Fingers hold a laboratory pipette by this part, which also lets it hang on the index finger and keeps the hand's warmth off the Ø27.2 body. It slides on from below, and comes off without tools, along a T-rail on the body: head 5.2 wide, from 14.8 to 15.8 mm off the axis, neck 2.4 wide, 72 long up to a stop, with gaps from 4 to 9.5 and from 48.8 to 51.7 above the rail's lower end. Mounting a tip pushes it down with 50 N; it may be 35 mm wide, must clear a Ø27 collar that works between 86.7 and 101.3, and is autoclaved at 121 °C, 20,000 a year.

A shell that touches the body only near its rail keeps warmth out. Its bore is an ellipse, which leaves at least 2.6 mm of air at the back and closes to 0.15 at the sides. PP conducts little, stands the autoclave and bends without cracking, which the latch needs; it is injection moulded.

Two claws, each 10 mm long, run on the rail clear of its gaps. Between them and the lower end a tongue 8 mm wide is cut free by two slits. Its nose drops into the lower gap. The nose's upper flank is sloped, so the grip goes on by a push, but its lower end is square: 50 N bears on 5.2 × 1 mm, 9.6 MPa.

To free it, a fingertip lifts the lip below. Raising the nose by 1 mm takes an estimated 3 N there, still to be tested. The grip is 30 mm wide, and its top curves out into a hook for the index finger.

The model, in build123d:

```python
"""Grip. Heights (z) count from the end of the pipette's tip cone, so the rail's lower end is at z = 120."""

from build123d import *

PLAY = 0.1  # a side, between mouldings
CLICK = 0.2  # over-travel that lets a catch click in
HOUSING_R = 13.6
RECESS_R = 12.65
GRIP_Z, GRIP_CROWN = 118.5, 1.1
GRIP_BORE = (13.75, 16.2)  # an ellipse, which leaves an air gap against the hand's heat
GRIP_ROWS = [(0.3, 114, 0, 15, 17.2, 0.55), (0.3, 128, 0, 15, 18, 0.55), (0.3, 142, 0, 15, 17.5, 0.55), (0.3, 156, 0, 15, 17.7, 0.55),
             (0.3, 170, 0, 15, 18, 0.55), (0.3, 183, 0, 15, 18.2, 0.55), (0.3, 194, 0, 15, 18.2, 0.55), (0.3, 202, 3, 15, 17.8, 0.55),
             (0.6, 207.5, 8, 15, 17.2, 0.55), (3.5, 211, 14, 14.9, 14.8, 0.55), (8, 213.5, 21, 14.6, 11, 0.57), (13, 216.3, 31, 14.1, 7, 0.62),
             (18, 219.3, 45, 13.6, 4, 0.68), (22.5, 221.7, 60, 13.2, 2.6, 0.75), (26.5, 223.2, 76, 12.9, 2.1, 0.78), (30, 223.3, 97, 12.6, 2, 0.78),
             (33.5, 221.8, 117, 12.3, 2, 0.78), (37.5, 219.2, 125, 12, 2, 0.78), (41.5, 216.1, 127, 11.7, 2, 0.78), (44.5, 213.7, 128, 11.3, 2, 0.78),
             (47, 211.7, 128, 10, 1.8, 0.78), (49, 210.1, 128, 6.5, 1.2, 0.78)]
RAIL_TOP = 192
CLAW_L = 10
RAIL_W, RAIL_NECK, RAIL_HEAD_Y, RAIL_Y = 5.2, 2.4, 14.8, 15.8  # its section
CATCH_Z, CATCH_L = 124, 5.5  # gap in the rail; its square end takes the push that mounts a tip
TONGUE_W, TONGUE_ROOT, SLIT, LIP_Y = 8, 142, 1, 21  # the grip's latch, which drops into that gap
CLAW_Y = HOUSING_R + PLAY
CLAW_ZS = (TONGUE_ROOT + 1, RAIL_TOP - CLAW_L)
HEIGHT = 248
HANGING = (Align.CENTER, Align.MAX)


def outline(*corners, plane=Plane.XZ):
    """A closed sketch through corners (u, v) or, rounded, (u, v, radius)."""
    with BuildSketch(plane) as sketch:
        Polygon(*[corner[:2] for corner in corners], align=None)
        for u, v, radius in (corner for corner in corners if len(corner) == 3):
            fillet(sketch.vertices().sort_by_distance((u, v, 0))[0], radius)
    return sketch.sketch


def rail_section(play, z):
    """The T-rail at height z; with play, the slot that takes it; with less than none, its lead-in."""
    top = RAIL_Y + max(play, 0)
    half = [(RAIL_NECK / 2 + play, RECESS_R - 0.5), (RAIL_NECK / 2 + play, RAIL_HEAD_Y - play), (RAIL_W / 2 + play, RAIL_HEAD_Y - play), (RAIL_W / 2 + play, top)]
    return outline(*half, *[(-x, y) for x, y in reversed(half)], plane=Plane.XY.offset(z))


def grip_section(y, z, lean, half, depth, full):
    """A rounded face toward the fingers and a crowned one toward the thumb."""
    sides = [Edge.make_spline([(half, 0), (0, rise), (-half, 0)], [(0, 3 * k * rise), (-3 * k * half, 0), (0, -3 * k * rise)], parameters=[0, 1, 2], scale=False)
             for rise, k in ((depth, full), (-min(GRIP_CROWN, 0.6 * depth), 0.52))]
    return Location((0, y, z), (-lean, 0, 0)) * Face(Wire(sides))


def faired(rows):
    """The rows, with one more between each two on a cubic through their neighbours."""
    padded, more = [rows[0], *rows, rows[-1]], [rows[0]]
    for four in zip(padded, padded[1:], padded[2:], padded[3:]):
        more += [[(9 * (b + c) - a - d) / 16 for a, b, c, d in zip(*four)], four[2]]
    return more


def grip_room():
    """What the grip leaves free round housing and collar."""
    with BuildPart() as room:
        with BuildSketch(Plane.XY.offset(GRIP_Z - 10)):
            Ellipse(*GRIP_BORE)
            Polygon((-GRIP_BORE[0], 0), (-GRIP_BORE[0] - 1, -HOUSING_R - 5), (GRIP_BORE[0] + 1, -HOUSING_R - 5), (GRIP_BORE[0], 0), align=None)
        extrude(amount=HEIGHT - GRIP_Z + 10)
    return room.part


def latch_room():
    """The slits beside the grip's latch, and the room for a fingertip under its lip."""
    with BuildPart() as room:
        with BuildSketch(Plane.XZ), Locations((0, TONGUE_ROOT)), GridLocations(TONGUE_W + SLIT, 0, 2, 1):
            RectangleRounded(SLIT, TONGUE_ROOT - GRIP_Z + 1, 0.4, align=HANGING)
        extrude(amount=-LIP_Y - 1)
        extrude(outline((CLAW_Y, GRIP_Z - 1), (LIP_Y - 0.8, GRIP_Z - 1), (GRIP_BORE[1], CATCH_Z - 0.5), (CLAW_Y, CATCH_Z - 0.5), plane=Plane.YZ), amount=TONGUE_W / 2 + SLIT / 2, both=True)
    return room.part


with BuildPart() as grip:
    loft([grip_section(*row) for row in faired(GRIP_ROWS)])
    extrude(outline((-3, GRIP_Z + 4), (0.8, GRIP_Z, 2), (25, GRIP_Z), (25, GRIP_Z - 8), (-3, GRIP_Z - 8), plane=Plane.YZ), amount=20, both=True, mode=Mode.SUBTRACT)
    extrude(outline((0, GRIP_Z + 0.05), (20, GRIP_Z + 0.35), (0, GRIP_Z - 8), (-20, GRIP_Z + 0.35)), amount=25, both=True, mode=Mode.SUBTRACT)  # draft on the lower end
    lip = [(RAIL_HEAD_Y, GRIP_Z + 0.1), (LIP_Y, GRIP_Z + 0.1), (LIP_Y, GRIP_Z + 1.6), (RAIL_HEAD_Y, CATCH_Z + 5)]
    extrude(outline(*lip, plane=Plane.YZ), amount=TONGUE_W / 2 + SLIT / 2, both=True, taper=1)  # the lip that lifts the latch
    add([grip_room(), latch_room()], mode=Mode.SUBTRACT)
    nose = [(GRIP_BORE[1] + 0.3, CATCH_Z + CLICK), (RAIL_HEAD_Y, CATCH_Z + CLICK), (RAIL_HEAD_Y, CATCH_Z + 1.2), (RAIL_Y + PLAY, CATCH_Z + CATCH_L - 1),
            (RAIL_Y + PLAY, CLAW_ZS[0]), (GRIP_BORE[1] + 0.3, CLAW_ZS[0])]
    extrude(outline(*nose, plane=Plane.YZ), amount=RAIL_W / 2, both=True)  # its square nose, and a rib that the rail backs under load
    for low in CLAW_ZS:  # claws on the rail
        with Locations((0, CLAW_Y, low)):
            Box(RAIL_W + 3, GRIP_BORE[1] - CLAW_Y + 0.2, CLAW_L, align=(Align.CENTER, Align.MIN, Align.MIN))
        extrude(rail_section(PLAY, low), amount=CLAW_L, mode=Mode.SUBTRACT)

result = grip.part
```
